- The cross axle of a gravity-driven walking figure. It is fixed in the body, and a leg frame swings on it through 10°.
- All distances run outwards from the figure's middle and are the same on both sides.
- Body wall, 18.75 to 21.25 mm: slot 7.4 × 2.4 mm, its length rising 26.5° rearward.
- Leg plate, 21.85 to 24.35 mm: round hole of 6 mm. The two leg plates are tied together as one frame. They must not rub on the walls or be clamped.
- Two spacers, each 2.5 mm thick with a slot of 3.9 × 2.4 mm, keep the leg on. A wing's inner face lies 30.9 mm out at its nearest to them.
- The wing hangs on the bar by an 8 mm hole, and its outer face is about 35 mm out.
- Load: 25 N from each leg plate. Runs dry.
- 200 needed a year.

The bar must locate five things on each side, so it is a stepped strip: laser-cut from 2.5 mm linden plywood, 86 mm long, and widest in the middle.

- **10.5 mm wide between the walls:** shoulders that hold them apart.
- **7.5 mm, out to 21.6 mm:** grips the wall's slot and stops 0.25 mm short of the leg, which keeps the leg off the wall.
- **5 mm, out to 25.7 mm:** the journal. It is 5.6 mm over its corners, so the 6 mm hole turns freely on it, dry.
- **4 mm, out to 43 mm:** takes the spacers and the wing.

The step at 25.7 mm is 1.35 mm outside the leg. Spacers pressed hard against it still cannot clamp the leg, and they end at 30.7 mm, just inside the wing.

The leg's 25 N acts 1.5 mm outside the journal's root and gives about 8 MPa there, and about 10 MPa in the wall's slot, 3.1 mm from the load. I allow 24 MPa for this plywood, an assumed value.

The model, in build123d:

```python
"""Hip bar."""

import math
from build123d import *

PLY = 2.5  # linden (shina) craft plywood, a special order; set it to each batch of sheet
PLAY = 0.25
BAR_HALF, BAR_END = 43, 4
JOURNAL, BAR_SEAT, BAR_MIDDLE = 5, 7.5, 10.5  # widths in the legs, and in and between the statue's sides
SPACER_D = 10
SIDE_Y = 20
INSIDE = SIDE_Y - PLY / 2
LEG_GAP = 0.6
LEG_Y = SIDE_Y + PLY + LEG_GAP
LEG_INSIDE = LEG_Y - PLY / 2
WING_SPLAY = 11.5
WING_Y = 33.2


def sin(angle):
    return math.sin(math.radians(angle))


def cos(angle):
    return math.cos(math.radians(angle))


def wing_u(s):
    return s / cos(WING_SPLAY)


def wing_y(s):
    return WING_Y - wing_u(s) * sin(WING_SPLAY)


JOURNAL_END = round(wing_y(SPACER_D / 2) - PLY / 2 - PLAY - 2 * PLY, 1)  # 1.3 outside the leg

with BuildPart() as bar:
    with BuildSketch():
        RectangleRounded(2 * BAR_HALF, BAR_END, 1.5)
        Rectangle(2 * JOURNAL_END, JOURNAL)  # these shoulders stop the spacers clear of the leg
        Rectangle(2 * (LEG_INSIDE - PLAY), BAR_SEAT)  # and these keep the leg clear of the statue
        Rectangle(2 * INSIDE, BAR_MIDDLE)
    extrude(amount=PLY / 2, both=True)

result = bar.part
```
